Inside a torch lifter this piece rides on two rods, rests on the ball nut and carries the yoke that holds the ram. Datum: screw axis; x across, y away from the base.

- Ball nut, below: flange 48 mm with flats 40 mm apart, 10 mm thick, 5.5 mm holes on a 38 mm circle. It must not turn, but must be free to slide 7 mm downward.
- Bushings at x = ±47: sleeve 19 mm, flange on the motor side, four M4 on a 29 mm circle.
- Yoke, below: M5 threads at (±27.5, ±10), holes for 4 mm dowels at (±27.5, 0).
- A turning coupling, 22 mm across its screw heads, may enter from the motor side.
- Room: x = ±62.8; switches, wires and a buffer's screw on the base reach up to y = -23.7; cover at y = 35, its corners bevelled 10 mm at 45° from y = 25 up.
- Loads: 113 N on the flange, about 1.5 kN for an instant if an end switch fails; 9.6 N m of tilt.
- Yearly need: 800.

Bushings, nut and yoke have to stand true to one another, so all seats and holes are milled in one set-up from 6061-T6. The block is 123 × 45 × 15 mm. It reaches 20 mm below the axis, 3.7 mm clear of the buffer's screw, and 25 mm above it, just past the 24 mm radius of the flange.

A slot 40.4 mm wide and 8 mm deep takes the flange's flats. It stops the nut turning and leaves it 0.2 mm of play on each side. The 7 mm floor under the slot carries the weight and holds two M4 threads, on one diagonal of the 38 mm circle, for the pins on which the flange slides.

The central hole is 24 mm, so the coupling can enter with 1 mm to spare round its screw heads. Two 4 mm dowels, pressed in here, place the yoke, and four M5 screws hold it.

The model, in CadQuery:

```python
"""Crosshead. Z points down in service: z = 0 is the motor side, nut and yoke go on the face at z = 15."""

from math import sqrt
import cadquery as cq

CLEAR = {2.5: 2.9, 3: 3.4, 4: 4.5, 5: 5.5}
LEAD_IN = 0.5
SLIP = 0.02  # a reamed or bored seat over its shaft
DOWEL_TIGHT = 3.98
YOKE_M = 5
PIN_M = 4
ROD_D, ROD_Y = 10, 47
NUT_PCD = 38
LMK10 = dict(d=ROD_D, outside=19, length=29, round=39, square=29, flange=6, pcd=29, screw=4, ball=2, rows=4)
HEAD_W = 123
HEAD_T = 15
HEAD_ABOVE = 25
HEAD_BELOW = 20  # passes over the upper limit switch, its diodes and the cables
SLOT_W, SLOT_DEPTH = 40.4, 8
HEAD_HOLE = 24  # lets the turning coupling and its screws in
YOKE_SCREW_X = 27.5
YOKE_SCREW_Y = 10


def square_of(pcd):
    return [(x * pcd / sqrt(8), y * pcd / sqrt(8)) for x, y in ((1, 1), (-1, 1), (-1, -1), (1, -1))]


RODS = [(-ROD_Y, 0), (ROD_Y, 0)]
BUSHING_SCREWS = [(rod + x, y) for rod, _ in RODS for x, y in square_of(LMK10["pcd"])]
YOKE_SCREWS = [(x * YOKE_SCREW_X, y * YOKE_SCREW_Y) for x in (-1, 1) for y in (-1, 1)]
YOKE_DOWELS = [(-YOKE_SCREW_X, 0), (YOKE_SCREW_X, 0)]
FLOAT_PINS = square_of(NUT_PCD)[::2]

head = (
    cq.Workplane("XY", origin=(0, -HEAD_BELOW, 0))
    .box(HEAD_W, HEAD_BELOW + HEAD_ABOVE, HEAD_T, centered=(True, False, False))
    .faces(">Z")
    .workplane(origin=(0, 0, 0))
    .rect(SLOT_W, 2 * HEAD_ABOVE)
    .cutBlind(-SLOT_DEPTH)  # takes the flats of the nut's flange
    .pushPoints(RODS)
    .hole(LMK10["outside"] + SLIP)  # seats of two LMK10UU
    .faces("<Z")
    .edges("%CIRCLE")
    .chamfer(LEAD_IN)
)

head = (
    head.faces(">Z")
    .workplane(origin=(0, 0, 0))
    .pushPoints([(0, 0)])
    .hole(HEAD_HOLE)
    .pushPoints(BUSHING_SCREWS)
    .hole(LMK10["screw"])
    .pushPoints(FLOAT_PINS)
    .hole(PIN_M)
    .pushPoints(YOKE_SCREWS)
    .hole(CLEAR[YOKE_M])
    .pushPoints(YOKE_DOWELS)
    .hole(DOWEL_TIGHT)
)

result = head
```
